Two lead-acid blocks stand side by side in a vehicle's hull, and one of these parts holds the pair down. Datum is the middle of the pair, on the blocks' top face. The blocks reach 136.5 mm to each side. An M8 tie rod comes up at 152 mm on either side, and the hull leaves 200 mm free each way.

The live poles, with their lugs, stand 14 mm high and 92 mm ahead of and behind the middle. A metal shelf with the motor electronics rests on top of the part and is held by the same rods; it must clear the poles by at least 8 mm. The blocks weigh 14.5 kg each and may be thrown up with 2 g, which makes 570 N. It is dry there, though charging gas gets about. 100 a year.

The shelf must lie at least 22 mm above the blocks, so the bar has to be about that tall anyway. A 25 mm square tube with a 2 mm wall gives 11 mm over the poles and is far lighter than solid bar. It crosses the blocks midway between the poles, 70 mm from either one.

The throw of 570 N, spread over both blocks, bends it by 24 N m in the middle. That is about 20 MPa, so plain S235 does, and height rather than strength picks the tube.

It is sawn to 332 mm, which leaves 14 mm beyond each rod's centre, and drilled 9 mm right through at the two rods. There is no weld or bend. Zinc plating protects it against the gas.

The model, in CadQuery:

```python
"""Clamp bar. The origin is the middle of the tube, 12.5 mm above the blocks' top face; X runs along the bar."""

import cadquery as cq

CLEAR = {3: 3.4, 4: 4.5, 5: 5.5, 6: 6.6, 8: 9, 10: 11}  # clearance holes
BAR = 25
BAR_WALL = 2
BAR_R = 3
TIE_X = 152
POWER_HALF = 166
SIDES = (1, -1)  # left, right


def drill(body, places, d, depth=12):
    """Round holes through the tube at the given places."""
    holes = cq.Workplane("XY").pushPoints(places).circle(d / 2).extrude(depth / 2, both=True)
    return body.cut(holes)


def square_tube(size, wall, r, length):
    inner = size - 2 * wall
    outside = cq.Workplane("XY").box(length, size, size).edges("|X").fillet(r)
    inside = cq.Workplane("XY").box(length, inner, inner).edges("|X").fillet(r - wall)
    return outside.cut(inside)


bar = square_tube(BAR, BAR_WALL, BAR_R, 2 * POWER_HALF)
bar = drill(bar, [(side * TIE_X, 0) for side in SIDES], CLEAR[8], 2 * BAR)

result = bar
```
